- Soft sealing face of the disc that shuts a compressor's air intake.
- Datum: the disc's axis and its flat carrying face.
- The aluminium disc is 44 in diameter. Its 28 mm hub stands 2 above the carrying face and may be undercut by up to 1.5 mm.
- The seat is a flat machined ring, 36 inside and 47 outside. With the valve shut it lies 2 above the datum.
- Shut, a spring presses with 136 N, and up to 8 bar can stand behind the disc after a stop.
- It opens and shuts at every load cycle, with air rushing past its edges. A loose piece would go into the rotors.
- Mineral oil mist, up to about 105 °C.
- One a machine, 400 a year.

Hot mineral oil rules out natural rubber, so I choose FKM. The real danger is the ring peeling off and being sucked into the rotors. It is therefore vulcanised straight onto the disc in a compression mould, not glued on as a cut washer.

The bond has a mechanical backup. Over the lower half of its 2 mm thickness, the bore narrows from 28 to 26 mm. That 1 mm tongue sits under the hub's edge and keys the ring in.

Outside it matches the disc at 44 mm, with a 0.5 mm radius on the sealing edge. It bears on the seat from 36 to 43 mm, about 434 mm². With 8 bar over 43 mm plus the spring, some 1,300 N, the rubber sees about 3 MPa.

CAD program (build123d, mm):

```python
"""Disc facing."""

import math
from build123d import *

HOME = Location()
DISC_D = 44
DISC_HUB_D = 28
FACING_T = 2
FACING_KEY = 1


def rounded_path(points, radii, closed=False):
    """Lines from point to point, with an arc at each corner that has a radius."""
    points, corners = [Vector(p) for p in points], []
    for k, (p, radius) in enumerate(zip(points, radii)):
        if not radius:
            corners.append((p, None, p))
            continue
        back, on = (points[k - 1] - p).normalized(), (points[(k + 1) % len(points)] - p).normalized()
        half = math.acos(back.dot(on)) / 2
        leg = radius / math.tan(half)
        corners.append((p + back * leg, p + (back + on).normalized() * (radius / math.sin(half) - radius), p + on * leg))
    edges = []
    for k, (start, middle, end) in enumerate(corners):
        if middle is not None:
            edges.append(Edge.make_three_point_arc(start, middle, end))
        following = corners[(k + 1) % len(corners)][0]
        if (closed or k < len(corners) - 1) and (following - end).length > 1e-6:
            edges.append(Edge.make_line(end, following))
    return edges


def outline(points):
    """A closed outline in XY from (x, y) or (x, y, corner radius)."""
    return Wire(rounded_path([p[:2] for p in points], [p[2] if len(p) > 2 else 0 for p in points], closed=True))


def revolved(profile, mode=Mode.ADD, place=HOME):
    """Revolves a closed profile of (r, z) or (r, z, corner radius) about z."""
    add(place * Solid.revolve(Plane.XZ * Face(outline(profile)), 360, Axis.Z), mode=mode)


def facing_seat(spigot, face, back):
    """The points of a spigot from its face to the facing's back; the rubber is vulcanised on, and keyed in the groove."""
    lip = (face + back) / 2
    return [(spigot, face), (spigot, lip), (spigot - FACING_KEY, lip), (spigot - FACING_KEY, back)]


d = DISC_D
spigot_d = DISC_HUB_D

with BuildPart() as facing:
    revolved([*facing_seat(spigot_d / 2, FACING_T, 0), (d / 2, 0), (d / 2, FACING_T, 0.5)])

result = facing.part
```
